- Job: close the far end of a ball screw slide, hold two guide shafts, support the screw's free end and stop the carriage.
- Datum: the screw's axis at the plate's inner face.
- Base: 80 mm wide, from 40 to 20 mm below the axis, with M5 threads at x = ±10 and ±30, 30 mm below.
- Guide shafts: 12 mm, at x = ±29, reaching 2.5 mm past the inner face, each with an M5 thread in its end.
- Screw bearing: 10 x 22 x 6 mm, from 0.2 to 6.2 mm past the inner face; the screw ends 0.5 mm further on. The screw's fixed end is 175 mm away, and it may run 30 K warmer than the base.
- An overhanging payload passes 16.5 mm above the axis.
- Load: the carriage can press on the plate with 1,470 N on the axis.
- Dry room; 3,000 a year.

The carriage pushes the plate outward 30 mm above the base's screws. Between their counterbores 42 mm of full thickness remains, so at 10 mm thick the bending stress is 1,470 x 30 / (42 x 10² / 6) = 63 MPa. The plate tips about its chamfered bottom edge, so each of the four screws takes 1,470 x 39.7 / 9.7 / 4 = 1,500 N, which M5 bears.

Ten millimetres also suits the guide screws: a 2.5 mm seat for the shaft, a 2.3 mm web and a 5.2 mm counterbore for the head.

The bearing's seat is 7 mm deep, 0.8 mm more than the bearing needs. The screw grows by 175 x 0.000012 x 30 = 0.06 mm, so it never pushes on the plate.

The plate is milled from 6061-T6, with the bearing's and shafts' seats bored in one set-up. Its top is 16 mm above the axis, under the payload.

The part in FreeCAD (millimetres):

```python
"""Tail plate. The outer face is z = 0."""

import FreeCAD as App
import Part
from FreeCAD import Vector

WIDTH = 80
AXIS = 40  # height of the screw and the guide shafts
EDGE = 0.3  # broken edges
LEAD_IN = 0.5  # default chamfer of bore(); the seats here take EDGE instead
CLEAR = {2.5: 2.7, 3: 3.4, 5: 5.5}
CELL = 20
CELL_X = [CELL * (k - 1.5) for k in range(4)]
PLATE, PLATE_CORNER = 10, 1.5
TAIL_PLATE_HEIGHT = 56
HEAD_BORE, HEAD_DEPTH = 9.5, 5.2  # counterbore for an M5 cap screw
GUIDE = 12
GUIDE_X = 29
GUIDE_TAIL_SEAT = 2.5
SCREW_BEARING, TAIL_SINK, TAIL_FLOAT = (10, 22, 6), 0.2, 0.8  # 6900
BEARING_WINDOW = 19
BEARING_SEAT = (SCREW_BEARING[1], TAIL_SINK + SCREW_BEARING[2] + TAIL_FLOAT)  # H7
SIDES = (-1, 1)


def bore(d, depth, lead_in=LEAD_IN):
    """A flat-bottomed hole from z = 0 downward, with a chamfered mouth."""
    hole = Part.makeCylinder(d / 2, depth, Vector(0, 0, -depth))
    mouth = Part.makeCone(d / 2, d / 2 + lead_in, lead_in, Vector(0, 0, -lead_in))
    return hole.fuse(mouth)


def rims(part):
    """The outlines of a prism's two end faces."""
    low, high = part.BoundBox.ZMin, part.BoundBox.ZMax
    return [e for e in part.Edges
            if e.CenterOfMass.z < low + 0.01 or e.CenterOfMass.z > high - 0.01]


GUIDES = [(side * GUIDE_X, 0) for side in SIDES]
BASE_SCREWS = [(x, CELL / 2 - AXIS) for x in CELL_X]


def plate_blank(height):
    blank = Part.makeBox(WIDTH, height, PLATE, Vector(-WIDTH / 2, -AXIS, 0))
    corners = [e for e in blank.Edges
               if abs(e.CenterOfMass.z - PLATE / 2) < 0.01
               and e.CenterOfMass.y > height - AXIS - 0.01]
    blank = blank.makeFillet(PLATE_CORNER, corners)
    return blank.makeChamfer(EDGE, rims(blank))


part = plate_blank(TAIL_PLATE_HEIGHT)

part = part.cut(bore(*BEARING_SEAT, EDGE).translated(Vector(0, 0, PLATE)))
part = part.cut(Part.makeCylinder(BEARING_WINDOW / 2, PLATE + 2, Vector(0, 0, -1)))
for x, y in GUIDES:
    part = part.cut(bore(GUIDE, GUIDE_TAIL_SEAT, EDGE).translated(Vector(x, y, PLATE)))

for x, y in BASE_SCREWS + GUIDES:
    part = part.cut(Part.makeCylinder(CLEAR[5] / 2, PLATE + 2, Vector(x, y, -1)))
    part = part.cut(Part.makeCylinder(HEAD_BORE / 2, HEAD_DEPTH + 1, Vector(x, y, -1)))

result = part.removeSplitter()
Part.show(result)
```
